- Keep water, salt spray and fumes from passing between a steering tube and the plastic bush that it turns in, at the engine side of a firewall.
- Datum: the bush's end face, 39 mm outside and 30.4 mm in the bore. The seal is carried by this face. The bush is PA6.
- Tube: 30 mm outside, painted. It turns one and a half turns each way and slides now and then. Its end has a lead-in that starts at 27.5 mm.
- A rubber fold surrounds the seal, 40 mm inside at the face, and reaches 8 mm beyond it.
- The tube may carry traces of oil and grease.
- Volume: 50,000 a year.

A light wiping contact is enough here, since the tube turns slowly and there is only spray to stop. I use a cone of NBR, which tolerates oil and grease, and vulcanise it to the bush so that nothing can leak behind it or work loose.

The cone starts at the full 39 mm of the face and narrows over 7.5 mm to a 29 mm lip. On the 30 mm tube that is 0.5 mm of grip a side. The lip still passes over the tube's end, because the lead-in starts 1.5 mm smaller than the lip. Since the cone narrows toward the engine, water that strikes it presses the lip on to the tube.

The contact band is 1 mm long and the rubber there 1.2 mm thick, which keeps the drag low. Outside, the cone steps down in four ribs with rounded edges.

The part in CadQuery (millimetres):

```python
"""Lip seal. A ribbed cone, vulcanised on the bush's face, that wipes the tube.

The bush's face is at z = 45, and the cone narrows along +z, toward the engine.
"""

import cadquery as cq

TUBE_D = 30
LIP_TO, LIP_RIBS = 52.5, 4
LIP_GRIP = 0.5
BUSH_FLANGE_D = 39
BUSH_TO = 45
RIB_ROUND = 0.6

base, lip = BUSH_FLANGE_D / 2, TUBE_D / 2 - LIP_GRIP
run, rise = (base - lip - 1.2) / (LIP_RIBS - 1), (LIP_TO - BUSH_TO) / LIP_RIBS

profile = cq.Workplane("XZ").moveTo(base - 2.8, BUSH_TO)
for k in range(LIP_RIBS):
    radius, foot = base - k * run, BUSH_TO + k * rise
    profile = (
        profile.lineTo(radius, foot)
        .lineTo(radius, foot + rise - RIB_ROUND)
        .tangentArcPoint((radius - RIB_ROUND, foot + rise), relative=False)
    )

result = (
    profile.lineTo(lip, LIP_TO)
    .lineTo(lip, LIP_TO - 1)
    .close()
    .revolve(360, (0, 0, 0), (0, 1, 0))
)
```
